Design the link between shoulder and elbow of a 500 kg robot; 300 a year, indoors, in dust. Datum: shoulder axis, in the arm's mid-plane. x runs to the elbow, "out" is sideways, to the right when looking from shoulder to elbow (the program's -y), angles run from x upward.

- Shoulder reducer: joint face 128 out, body 450 mm across reaching to 266 out, twenty M16 on a 536 mm circle.
- Elbow reducer: x 1,300, end face 285 out, 316 mm across and let 5 mm into the link, eighteen M16 on a 270 mm circle; on the same circle a 16 mm dowel at 0° and oil ways at 60° and 240°. A 150 mm cap in the link closes its middle.
- Balancing cylinder: 60 mm pin at x −30, 175 up; eye 70 wide, centred 430 out; pulls 103 kN.
- Stop buffers, 50 mm, M12: round the shoulder at radius 318, 69° and 239°, 159 out; round the elbow at radius 244, −55° and −155°, 228 out.
- Mastering cartridge, M10: round the elbow at −137°, 186 out, its seat at radius 237; it feels the rim of the reducer's 430 mm flange.
- A 57 mm conduit runs inside; a thicker one and a hose are clamped outside.

The shoulder carries 26.4 kN m. The load acts in the mid-plane.

The load hangs about 390 mm beside the link, so it twists as well as bends. That calls for a closed hollow section. Ductile iron, sand-cast with cores, gives this together with the hub, lug and buffer ears in one piece.

At 900 mm from the shoulder the shank is 218 × 344 mm with walls of about 19 mm. There the level load bends it with roughly 15 kN m, about 10 MPa, so stiffness matters more than strength. The cut-outs at hub and lug still need a proper stress check.

The hub is a closed bowl over the reducer, with threads for screws that come from behind the reducer's flange. At the elbow the screws pass through a 40 mm web from an open recess, where the inner conduit also comes out. The lug is forked, so the cylinder's pin is held on both sides of the eye.

A casting this long can be off by millimetres. Joint faces and seats therefore get 5 mm of stock, and are milled and bored after stress relief.

The model, in CadQuery:

```python
"""Link arm."""

import math
import cadquery as cq

X, Y, Z = cq.Vector(1, 0, 0), cq.Vector(0, 1, 0), cq.Vector(0, 0, 1)


def frame(at, z):
    """A place whose z axis points along z."""
    return cq.Location(cq.Plane(at, X if abs(z.x) < 1e-9 else Z.cross(z), z))


def spin(angle):
    return cq.Location((0, 0, 0), (0, 0, 1), angle)


LINK_L = 1300
A2_RANGE = (-130, 20)
OVERRUN = 1  # degrees from the end of a range to its buffer
LEAD = 1
PILOT = 5
OIL_WAY = 10
BUFFER_D, BUFFER_H = 50, 50
FEELER, GAUGE_GAP = 20, 22  # from a mastering cartridge's seat to the tip of its sprung pin at rest, and to the face that it feels
PITCH = {3: 0.5, 4: 0.7, 5: 0.8, 6: 1, 8: 1.25, 10: 1.5, 12: 1.75, 16: 2, 20: 2.5}
CLEAR = {3: 3.4, 4: 4.5, 5: 5.5, 6: 6.6, 8: 9, 10: 11, 12: 13.5, 16: 17.5, 20: 22}


def polar(r, angle):
    return r * math.cos(math.radians(angle)), r * math.sin(math.radians(angle))


def circle_of(r, count, start=0.5):
    """Evenly spaced points; start is in pitches."""
    return [polar(r, (k + start) * 360 / count) for k in range(count)]


def point(place, *p):
    return (place * cq.Location(p)).toTuple()[0]


def outline(points, plane="XZ"):
    """A closed wire through corners (x, y), or (x, y, radius) where they are rounded."""
    p, stops = [cq.Vector(*q[:2]) for q in points], []
    for k, q in enumerate(points):
        a, b = (p[k - 1] - p[k]).normalized(), (p[(k + 1) % len(p)] - p[k]).normalized()
        if len(q) > 2 and q[2]:
            half = math.acos(a.dot(b)) / 2
            back = q[2] / math.tan(half)
            stops.append([p[k] + a * back, p[k] + (a + b).normalized() * (q[2] / math.sin(half) - q[2]), p[k] + b * back])
        else:
            stops.append([p[k]])
    path = cq.Workplane(plane).moveTo(stops[0][0].x, stops[0][0].y)
    for k, stop in enumerate(stops):
        if k:
            path = path.lineTo(stop[0].x, stop[0].y)
        if len(stop) == 3:
            path = path.threePointArc(stop[1], stop[2])
    return path.close()


def oblong(w, h, r=0, x=0, y=0, plane="XZ"):
    return outline([(x + i * w / 2, y + j * h / 2, r) for i, j in ((-1, -1), (1, -1), (1, 1), (-1, 1))], plane)


def hull(*circles):
    """The band round circles (x, y, r), given anticlockwise."""
    pairs = list(zip(circles, circles[1:] + circles[:1]))
    leave = [math.degrees(math.atan2(b[1] - a[1], b[0] - a[0]) - math.acos((a[2] - b[2]) / math.dist(a[:2], b[:2]))) for a, b in pairs]
    path = cq.Workplane("XZ")
    for k, (x, y, r) in enumerate(circles):
        span = (leave[k] - leave[k - 1]) % 360
        start, middle, end = [(x + u, y + v) for u, v in (polar(r, leave[k] - span * f) for f in (1, 0.5, 0))]
        path = path.lineTo(*start) if k else path.moveTo(*start)
        path = path.threePointArc(middle, end)
    return path.close()


def turned(points, at=cq.Location()):
    """A round piece from corners (r, z), revolved about the z axis of its place."""
    plane = cq.Plane(at * spin(200) * cq.Location(cq.Plane.XZ()))
    return outline(points, plane).revolve(360, (0, 0, 0), (0, 1, 0))


def across(sketch, y0, y1, near=0, far=0):
    """A sketch in (x, z) extruded from y0 to y1, the edges at y0 and y1 rounded."""
    solid = sketch.extrude(y1 - y0).translate((0, y1, 0))
    if far:
        solid = solid.faces(">Y").edges().fillet(far)
    if near:
        solid = solid.faces("<Y").edges().fillet(near)
    return solid


def contour(x, y0, y1, z0, z1, above, below, spans=16):
    """A superellipse across X, drafted from the parting z = 0. Powers: 2 is an ellipse, 8 nearly square."""
    y, half, edges = (y0 + y1) / 2, (y1 - y0) / 2, []
    for high, power in ((z1, above), (z0, below)):
        lean = min(math.tan(math.radians(1.5)) * abs(high), 0.6 * half)
        turns = [k * math.pi / 400 for k in range(401)]
        rise = [math.sin(t) ** (2 / power) if 0 < k < 400 else 0 for k, t in enumerate(turns)]
        wide = [math.copysign(abs(math.cos(t)) ** (2 / power), math.cos(t)) for t in turns]
        fine = [cq.Vector(x, y + (half - lean * r) * w, high * r) for w, r in zip(wide, rise)]
        run = [0]
        for a, b in zip(fine, fine[1:]):
            run.append(run[-1] + (b - a).Length)
        points = []
        for k in range(1, spans):
            s = run[-1] * k / spans
            i = sum(r <= s for r in run) - 1
            points.append(fine[i] + (fine[i + 1] - fine[i]) * ((s - run[i]) / (run[i + 1] - run[i])))
        ways = [cq.Vector(0, -lean, side * high).normalized() * (run[-1] / spans) for side in (1, -1)]
        edges.append(cq.Edge.makeSpline([fine[0], *points, fine[-1]], tangents=ways, parameters=list(range(spans + 1)), scale=False))
    return cq.Wire.assembleEdges(edges)


def lofted(rows, at=cq.Location(), count=18):
    """A smooth body through rows (x, y0, y1, z0, z1, power above, power below), lofted at even steps."""
    steps = [math.hypot(b[0] - a[0], max(abs(v - u) for u, v in zip(a[1:5], b[1:5]))) for a, b in zip(rows, rows[1:])]
    rates = [[(v - u) / h for u, v in zip(a, b)] for a, b, h in zip(rows, rows[1:], steps)]
    slopes = [rates[0], *([2 * p * q / (p + q) if p * q > 0 else 0 for p, q in zip(a, b)] for a, b in zip(rates, rates[1:])), rates[-1]]
    wires = []
    for i in range(count):
        s, k = i * sum(steps) / (count - 1), 0
        while k < len(steps) - 1 and s > steps[k]:
            s, k = s - steps[k], k + 1
        t, h = s / steps[k], steps[k]
        row = [(1 - t) ** 2 * ((1 + 2 * t) * a + t * h * p) + t * t * ((3 - 2 * t) * b + (t - 1) * h * q)
               for a, b, p, q in zip(rows[k], rows[k + 1], slopes[k], slopes[k + 1])]
        wires.append(contour(*row).moved(at))
    return cq.Workplane(obj=cq.Solid.makeLoft(wires))


def drilled(at, along, d, depth, thread=0, full=0):
    """The tool for a drilled hole, opened to the thread's diameter down to "full"."""
    mouth = [(thread / 2, -0.5), (thread / 2, full), (d / 2, full)] if thread else [(d / 2, -0.5)]
    return turned([(0, -0.5), *mouth, (d / 2, depth), (0, depth + 0.3 * d)], frame(at, along))


def tapped(at, along, thread, full, pitch=None):
    pitch = pitch or PITCH[thread]
    return drilled(at, along, round(thread - pitch + 0.01, 1), full + 3 * pitch, thread, full)


def screw_tap(at, along, size, length, grip):
    """The thread for a screw that passes through "grip" first."""
    return tapped(at, along, size, length - grip + 2 * PITCH[size])


def socket(at, thread=10, pitch=None, depth=15):
    place = cq.Plane(at)
    return tapped(place.origin, place.zDir * -1, thread, depth, pitch)


def seat(at, along, d, depth):
    r = d / 2
    return turned([(0, -0.5), (r + LEAD + 0.5, -0.5), (r, LEAD), (r, depth), (0, depth)], frame(at, along))


def oil_port(at, depth):
    """The thread of a screw plug, and its passage to the oil."""
    place = cq.Plane(at)
    return [socket(at, 14, 1.5), drilled(place.origin, place.zDir * -1, OIL_WAY, depth)]


def buffer_seat(on, r, angle, side):
    """Where a buffer stands whose face lies on the radius at that angle; it looks anticlockwise if side is 1."""
    return on * spin(angle) * frame((r, -side * BUFFER_H, 0), Y * side)


R2_BODY, R2_Z0, R2_Z1 = 450, 28, 68
R3_CARRIER, R3_FLANGE = 316, 430
BALANCE_Y = -430
EYE_GAP = 70
PIN_D = 60
A2_STOP_R = 318
A2_STOP_Y = (-187, -131)
A2_LUG = (200, 218)
HUB_Y, HUB_FACE, HUB_R, HEAD_Y, HEAD_FLOOR, RECESS_R = -128, -340, 288, -280, -325, 160
LINK_STOCK = 5  # machining stock on its joint faces and in its seats
HUB_BOWL = [(0, -HUB_Y), (HUB_R, -HUB_Y), (HUB_R - 4, 300, 62), (150, -HUB_FACE, 300), (0, -HUB_FACE)]
HUB_ROOM = [(0, 100), (R2_BODY / 2 - LINK_STOCK, 100), (R2_BODY / 2 - LINK_STOCK, 149), (R2_BODY / 2 + 4, 149), (R2_BODY / 2 + 4, 172),
            (264, 182, 12), (262, 282, 44), (146, 318, 280), (0, 318)]
LINK_ROWS = [(-130, -330, -190, -228, 100, 4, 4), (-30, -470, -176, -276, 200, 4.5, 4.5), (120, -500, -172, -282, 230, 4.5, 4.5), (260, -502, -180, -256, 206, 4, 4),
             (420, -502, -222, -220, 184, 4, 4), (620, -502, -258, -192, 172, 4, 4), (900, -502, -284, -178, 166, 4, 4),
             (1090, -492, -290, -182, 174, 4, 4), (1220, -465, -288, -187, 184, 4, 4), (1310, -435, -288, -186, 186, 4, 4)]
LINK_ROOM = [(10, -462, -215, -256, 176, 4, 4), (120, -480, -196, -260, 190, 4, 4), (260, -482, -202, -235, 184, 4, 4),
             (420, -483, -242, -200, 164, 4, 4), (620, -483, -277, -173, 153, 4, 4), (900, -483, -303, -159, 147, 4, 4),
             (1090, -472, -322, -160, 152, 4, 4), (1200, -448, -332, -160, 156, 4, 4)]
ARCH_X, ARCH_Z, ARCH_SPAN, ARCH = -150, -110, (-300, 225), [(240, 40), (275, 95), (340, 160), (420, 182), (480, 200), (512, 245)]
LUG_X, LUG_Z, LUG_Y, LUG_LEAN = -30, 175, (-515, -300), 14
LUG_ROWS = [(-92, -490, -300, -10, 10, 4, 4), (-85, -507, -300, -35, 35, 5, 5), (-68, -514, -300, -62, 62, 7, 7), (-40, *LUG_Y, -83, 83, 9, 9), (0, *LUG_Y, -92, 92, 10, 10),
            (55, *LUG_Y, -116, 86, 10, 10), (130, -512, -300, -160, 84, 9, 7), (300, -502, -305, -175, 99, 6, 3), (420, -490, -315, -150, 109, 4.5, 2.5),
            (560, -456, -340, -90, 112, 3, 2.5)]
HUB, HEAD_AT = frame((0, 0, 0), -Y), frame((LINK_L, 0, 0), -Y)
HUB_TAPS = [screw_tap((x, HUB_Y, z), -Y, 16, 60, R2_Z1 - R2_Z0) for x, z in circle_of(268, 20)]  # from behind the reducer's flange
HEAD_CLEAR = [drilled((LINK_L + x, HEAD_FLOOR, z), Y, CLEAR[16], HEAD_Y - PILOT - HEAD_FLOOR + 0.5)
              for x, z in (polar(135, a + s) for a in range(30, 390, 60) for s in (-15, 0, 15))]
LUG_TAPS = [screw_tap((LUG_X + x, LUG_Y[0] + 12, LUG_Z + z), Y, 8, 20, 5) for x, z in circle_of(48, 3, 0.75)]
A2_BUFFERS = [buffer_seat(HUB * cq.Location((0, 0, -sum(A2_STOP_Y) / 2)), A2_STOP_R, face + end - side * OVERRUN, side)
              for face, end, side in zip(A2_LUG, A2_RANGE, (1, -1))]
A3_STOP_R, A3_STOPS, EAR_D, EAR_BACK = 244, (-55, -155), 54, 28
A3_BUFFERS = [buffer_seat(HEAD_AT * cq.Location((0, 0, 228)), A3_STOP_R, angle, side) for angle, side in zip(A3_STOPS, (1, -1))]
A3_GAUGE = HEAD_AT * spin(A3_STOPS[1] + 18) * frame((R3_FLANGE / 2 + GAUGE_GAP, 0, 186), X)
EAR_X, EAR_Y, EAR_Z = 22, -505, 266
A3_OIL = [frame((LINK_L + x, HEAD_FLOOR, z), -Y) for x, z in (polar(135, a) for a in (60, 240))]
LINK_REAMED = [drilled((LINK_L + 135, HEAD_Y - PILOT, 0), -Y, 16, 21)]
LINK_CLAMPS = [240, 992]
LINK_RINGS = [frame((42, HUB_FACE - 3, 10), -Y), frame((LINK_L - 102, HEAD_FLOOR, 0), -Y)]  # clamps of the inner conduit
LINK_SEATS = [seat((0, HUB_Y, 0), -Y, R2_BODY, 22), seat((LINK_L, HEAD_Y, 0), -Y, R3_CARRIER, PILOT),
              seat((LINK_L, HEAD_FLOOR, 0), Y, 150, 41), seat((LUG_X, LUG_Y[0], LUG_Z), Y, 122, 12),
              seat((LUG_X, LUG_Y[0] + 12, LUG_Z), Y, PIN_D, 164)]
LINK_HOLES = [*HUB_TAPS, *HEAD_CLEAR, *LUG_TAPS, *(screw_tap((x, -512, z), Y, 8, 20, 8) for x in LINK_CLAMPS for z in (-62, 48)),
              *(socket(at, depth=11) for at in LINK_RINGS), *(socket(at, 12, depth=20) for at in A2_BUFFERS + A3_BUFFERS),
              socket(A3_GAUGE, depth=FEELER + 2), socket(frame((EAR_X, EAR_Y, EAR_Z), -Y), 14, 1.5),
              *(h for at in A3_OIL for h in oil_port(at, 41))]


def arch(wall=0):
    """What the arch takes from the shank, or from its hollow."""
    rows = [(y - 0.7 * wall, ARCH_X - half - wall, ARCH_X + half + wall, ARCH_SPAN[0] - wall, ARCH_SPAN[1] + wall, 2, 2) for y, half in ARCH]
    return lofted(rows, cq.Location(cq.Plane((0, 0, ARCH_Z), (0, -1, 0), (0, 0, 1))), 9)


def buffer_ear(at, tip, root, y0, y1, near):
    """A buffer's round seat, and the web that carries it: circles (outward, behind the seat, r)."""
    circles = [(*point(at, out, 0, -behind)[::2], r) for out, behind, r in (tip, root)]
    round_seat = turned([(0, -tip[1]), (BUFFER_D / 2, -tip[1]), (BUFFER_D / 2, 0), (0, 0)], at)
    return round_seat.add(across(hull(*circles), y0, y1, near, 5))


skin = (
    lofted(LINK_ROWS, count=20)
    .cut(arch())
    .union(turned([(0, -HEAD_Y), (188, -HEAD_Y), (196, -HEAD_Y + 10), (192, 480), (0, 480)], HEAD_AT))
    .cut(outline([(950, -530), (1110, -487, 500), (1330, -425, 500), (1520, -350), (1520, -530)],
                 cq.Plane.XY(origin=(0, 0, -300))).extrude(600))  # slope of the head
    .union(turned(HUB_BOWL, HUB))
    .union(lofted(LUG_ROWS, cq.Location((LUG_X, 0, LUG_Z), (0, 1, 0), LUG_LEAN), 30))
    .union(across(hull((EAR_X, EAR_Z, 24), (0, 200, 40)), EAR_Y, -479, near=5))  # lifting ear
    .union(across(hull((*polar(308, -130), 10), (*polar(245, -130), 44)), -268, -238, near=5, far=5))  # lashing lug
)
for at in A2_BUFFERS:
    skin = skin.union(buffer_ear(at, (-4, 42, 27), (-84, 92, 44), A2_STOP_Y[0] - 12, A2_STOP_Y[1], 9))
for at in A3_BUFFERS:
    skin = skin.union(buffer_ear(at, (0, EAR_BACK, EAR_D / 2 + 1), (-92, 6, 52), HEAD_Y - 46, HEAD_Y - 8, 10))
    boss = cq.Workplane("XZ").moveTo(*point(at, 0, 0, -EAR_BACK)[::2]).circle(EAR_D / 2)
    skin = skin.union(across(boss, HEAD_Y - 12, -198, far=8))
skin = skin.union(cq.Workplane(cq.Plane(A3_GAUGE)).center(0, 4).rect(28, 30).extrude(-16))
for x in LINK_CLAMPS:
    skin = skin.union(across(oblong(40, 150, 12, x, -7), -512, -484))

cable_way = oblong(187, 160, 26, -31, 398, cq.Plane((-40, 0, 0), (0, 0, 1), (1, 0, 0))).extrude(190)
slot = outline([(-160, 60), (LUG_X + 40, 60), (LUG_X + 40, LUG_Z - 72), (LUG_X + 72, LUG_Z - 40, 30), (LUG_X + 72, LUG_Z + 40, 30),
                (LUG_X + 152, 330), (-160, 330)])
room = (
    lofted(LINK_ROOM)
    .cut(arch(22))
    .union(across(outline([(50, 100), (290, 100), (290, 152, 20), (50, 222, 45)]), -484, -352, near=18, far=18))
    .union(cable_way)
    .cut(turned([(0, 100), (HUB_R - 3, 100), (HUB_R - 3, 303, 62), (150, -HUB_FACE + 3, 300), (0, -HUB_FACE + 3)], HUB))
    .cut(across(outline([(-140, 80), (56, 80, 85), (56, 300), (-140, 300)]), -530, -300))
    .union(turned([(0, -HEAD_Y - 30), (70, -HEAD_Y - 30), (70, -HEAD_FLOOR), (150, -HEAD_FLOOR), (150, -HEAD_FLOOR - 3),
                   (RECESS_R, -HEAD_FLOOR - 3, 3), (RECESS_R + 10, 520), (0, 520)], HEAD_AT))
    .union(turned(HUB_ROOM, HUB))
    .union(across(slot, BALANCE_Y - EYE_GAP / 2 - 1.5, BALANCE_Y + EYE_GAP / 2 + 1))
)

link = skin.cut(room)
for tool in LINK_SEATS:
    link = link.cut(tool)
link = link.cut(cq.Workplane().newObject([hole.val() for hole in LINK_HOLES + LINK_REAMED]))

result = link
```
